Four equal strips seal a square lid, 426 mm a side, over a 365 mm round opening in a sheet-metal roof. Air inside stands up to 300 Pa above the room. Along each side, 202 mm from the opening's centre, two M4 screws 200 mm apart pass through lid, seal and roof. The lid is to stand 1 mm above the roof when screwed down. It is opened only to remove the fan, and the strips should stay on the lid. With 600 units a year, 2400 strips are needed.

The pressure is slight, so soft self-adhesive foam does. It is 1.5 mm thick and closes to 1 mm, a squeeze of one third. No metal stop sets that gap, so the screws must be tightened evenly and lightly.

The strips are straight, so they nest side by side under a steel-rule die.

Each is 20 mm wide and centred on the screws, so it covers 192 to 212 mm from the centre: clear of the 182.5 mm opening and inside the lid's edge. It is 404 mm long and shifted 10 mm along its side. One end of each then butts against the flank of the next strip, the other fills the corner, and one shape serves all four sides. The 5.5 mm holes let the screws pass without dragging the foam.

The part in build123d (millimetres):

```python
"""Hatch seal. Four butt against each other round the lid's rim.
The origin lies midway between the strip's two screws, 202 from the opening's centre; x points outward."""

from build123d import *

CLEAR = {3: 3.4, 4: 4.5, 5: 5.5, 6: 6.6}
SEAL_W = 20
SEAL_T = 1.5
RETAINER_AT = 202
RETAINER_PITCH = 200
ON = (Align.CENTER, Align.CENTER, Align.MIN)

with BuildPart() as seal:
    with Locations((0, SEAL_W / 2)):
        Box(SEAL_W, 2 * RETAINER_AT, SEAL_T, align=ON)
    with GridLocations(0, RETAINER_PITCH, 1, 2):
        Hole(CLEAR[5] / 2)

result = seal.part
```
